- Ties the fingers of an artificial hand to its thumb, so that one motor closes both.
- Datum: the line between its two pins, 40.8 mm apart.
- Pins: hardened steel, 4.96 mm, with 3.7 mm of free length between a digit and a 6.5 mm head.
- In the same plane, a 7 mm gear shaft passes with its axis 8 mm off that line, 10 to 19 mm from the finger pin as the hand moves.
- A 7.6 mm sleeve has its axis 9 mm from the thumb pin.
- Pull of up to 1,050 N in a pinch at the motor's peak, with some 50 degrees of swing on the pins.
- 500 grips a day; grease at assembly only.
- 60 a year.

The pull is high for so small a piece, and the eyes turn under it 500 times a day. Each bears 1,050 N on 5 x 3.5 mm, or 60 MPa, with hardly any grease. Aluminium would wear there, so I mill the link from 16MnCr5, case harden it and grind the eyes.

It is 3.5 mm thick, which leaves 0.2 mm on the pins. The eyes are 8 mm across with 5 mm holes. Their two 1.5 mm walls are the weakest section: 1,050 / (2 x 1.5 x 3.5) = 100 MPa, far below what the steel bears.

A straight 8 mm bar would pass the gear shaft by only half a millimetre. So the sides are hollowed to a waist of 4.4 mm, which gives about 1.5 mm there and still carries the pull at 68 MPa. The outline is the same on both sides, so the link can't be fitted wrong way round.

The part in build123d (millimetres):

```python
"""Link."""

import math
from build123d import *

def polar(radius, angle, centre=(0, 0)):
    return (centre[0] + radius * math.cos(math.radians(angle)), centre[1] + radius * math.sin(math.radians(angle)))


FINGER_PIVOT = (-36, 75)
THUMB_PIVOT = (6, 57)
FINGER_CRANK, THUMB_CRANK = polar(13.5, -76, FINGER_PIVOT), polar(9, 78, THUMB_PIVOT)
LINK_LENGTH = math.dist(FINGER_CRANK, THUMB_CRANK)
LINK_THICK = 3.5
LINK_EYE = 5
FAR = 500


def belt(circles, plane=Plane.XY):
    """A sketch drawn tight round circles (x, y, radius), listed anticlockwise; a negative radius is a hollow."""
    lines, edges = [], []
    for a, b in zip(circles, circles[1:] + circles[:1]):
        angle = math.degrees(math.atan2(b[1] - a[1], b[0] - a[0]) - math.acos((a[2] - b[2]) / math.dist(a[:2], b[:2])))
        lines.append((Vector(polar(a[2], angle, a)), Vector(polar(b[2], angle, b))))
    for (start, end), (following, _) in zip(lines, lines[1:] + lines[:1]):
        edges += [Edge.make_line(start, end), Edge.make_tangent_arc(end, (end - start).normalized(), following)]
    return plane * Face(Wire(edges))


def link_plan():
    return belt([(0, 0, 4), (LINK_LENGTH / 2, -62.2, -60), (LINK_LENGTH, 0, 4), (LINK_LENGTH / 2, 62.2, -60)])


with BuildPart() as link:
    extrude(link_plan(), LINK_THICK)
    with Locations((0, 0), (LINK_LENGTH, 0)):
        Cylinder(LINK_EYE / 2, FAR, mode=Mode.SUBTRACT)

result = link.part
```
